At launch a full fuel tank surges backwards against an upright bulkhead. Two spacers carry that push on to the frame behind; design the spacer.

Datum: the bulkhead's rear face and the top of the tank floor. The bulkhead is 6 mm thick and 150 high. The frame's front face is 84 behind the datum and taller than the bulkhead. The floor is 6 mm thick. Bulkhead and floor may be slotted; the frame may not. All three are wood, and the place is dry but may smell of petrol.

The tank weighs 34 kg full and the launch is 12 g, so each spacer takes 2.0 kN lengthwise. With two in each aircraft, 40 are needed a year.

A push of 2.0 kN over 84 mm is a job for a short, deep web. I make it from 6 mm plywood, laser-cut and varnished, 84 long and as high as the bulkhead, 150 mm, so that the bulkhead is backed from floor to top.

A 40 mm tenon at mid-height goes through the bulkhead and ends flush with its front. The shoulders above and below it carry the push: 2,000 N / (110 × 6 mm) = 3 MPa, which is low for plywood. The rear edge butts flat against the frame and is bonded, since that face can't be slotted.

A second tenon, 30 mm long and as deep as the floor is thick, stands in the floor midway along. It keeps the foot from sliding if the glue there lets go.

The part in build123d (millimetres):

```python
"""Tank spacer."""

from build123d import *

PLY = 6
TENON = 40
SPAR_Y = 1330
CARRY = 60
FRONT_FRAME_Y = SPAR_Y - (CARRY + PLY) / 2
TANK = (500, 490, 190)
TANK_Y = 945
TANK_PLAY = 14
BULKHEAD = (296, 150)
SPACER_TENON = 30


def band(x0, x1, y0, y1, mode=Mode.ADD, r=0):
    """A rectangle by its edges, not yet added to any sketch."""
    return Pos((x0 + x1) / 2, (y0 + y1) / 2) * (RectangleRounded(abs(x1 - x0), abs(y1 - y0), r, mode=Mode.PRIVATE) if r else Rectangle(abs(x1 - x0), abs(y1 - y0), mode=Mode.PRIVATE))


def plate(outline, thick, cuts=(), tabs=()):
    """A flat piece, even about z = 0."""
    with BuildPart() as p:
        with BuildSketch():
            add(outline)
            if tabs:
                add(list(tabs))
            if cuts:
                add(list(cuts), mode=Mode.SUBTRACT)
        extrude(amount=thick / 2, both=True)
    return p.part


def slot(x, y, w, h):
    return band(x - w / 2, x + w / 2, y - h / 2, y + h / 2)


STRAP_SPAN = TANK[1] + 2 * TANK_PLAY
SPACER = (STRAP_SPAN / 2 + PLY, FRONT_FRAME_Y - PLY / 2 - TANK_Y)  # from the tank's middle: bulkhead's back, frame's face


def tank_spacer(end, *tabs):
    a, h = SPACER[0], BULKHEAD[1]
    return plate(band(a, end, 0, h), PLY, tabs=[slot(a - PLY / 2 + 1, h / 2, PLY + 2, TENON), *tabs])


result = tank_spacer(SPACER[1], slot(sum(SPACER) / 2, 1 - PLY / 2, SPACER_TENON, PLY + 2))
```
